- A carrier's front and rear halves twist on a pivot. This part reaches from one wall into a slot in the other and ends the twist softly.
- Datum: the front wall's face, positive toward the rear; mm.
- Front wall: a recess 20 across and 3 deep, with a 9 hole behind it. An M8 screw comes through from the front and enters the part by 11.
- Rear wall: from 29 to 41, with an upright slot 26 wide.
- A rubber sleeve, 24 outside, 12 inside and 16 long, is glued on the part and takes the blow. It must cover the rear wall's full thickness.
- Load: 620 N up or down at 35.
- 200 a year.

The blow lands 35 mm from the front wall: 620 x 0.035 = 22 N m at the root. A 19.9 mm body there sees about 28 MPa, so free-cutting steel will do and the pin is a plain lathe job.

The body drops 3 mm into the wall's recess with 0.1 mm of play. The recess takes the side load. The screw clamps the pin's wide, flat foot against tilting, which needs 22 / 0.010 = 2.2 kN. The M8 thread is 14 deep, more than the screw's 11.

At 27.5 the pin steps down to 12 mm for the rubber sleeve. The step stops the sleeve, which then reaches to 43.5 and overlaps the rear wall by at least 1.5 mm on both sides. At the step the lever is only 7.5 mm, so the thin nose is stressed no more than the body. Its tip is chamfered to start the sleeve, and the steel is blackened.

CAD program (CadQuery, mm):

```python
"""Stop pin. Its foot is on z = 0, on the floor of the recess, so the front wall's face is at z = 3; z runs toward the rear."""

import cadquery as cq

FRONT_START, REAR_START = 128, -102  # where each half's cover ends, from the carrier's middle toward that half's own end; their sum is the gap
SKIN = 1.5  # sheet that covers each wall's face
STOP_PIN_D = 20
STOP_SINK = 3
STOP_THREAD = 14
BUFFER = (24, 12, 16)
PITCH = {3: 0.5, 4: 0.7, 5: 0.8, 6: 1, 8: 1.25}
TAP_DRILL = {3: 2.5, 4: 3.3, 5: 4.2, 6: 5, 8: 6.8}
LEAD_IN = 0.5
SPIGOT_PLAY = 0.05


def tapped(work, size, depth):
    """Blind threads, drilled three pitches deeper."""
    return work.cboreHole(TAP_DRILL[size], size, depth, depth + 3 * PITCH[size])


body, d = FRONT_START + REAR_START + SKIN + STOP_SINK, STOP_PIN_D - 2 * SPIGOT_PLAY
pin = (
    cq.Workplane("XY")
    .circle(d / 2)
    .extrude(body)
    .edges("%CIRCLE")
    .chamfer(LEAD_IN)
    .faces(">Z")
    .workplane()
    .circle(BUFFER[1] / 2)
    .extrude(BUFFER[2])
    .faces(">Z")
    .edges()
    .chamfer(LEAD_IN)
)
pin = tapped(pin.faces("<Z").workplane(), 8, STOP_THREAD)

result = pin
```
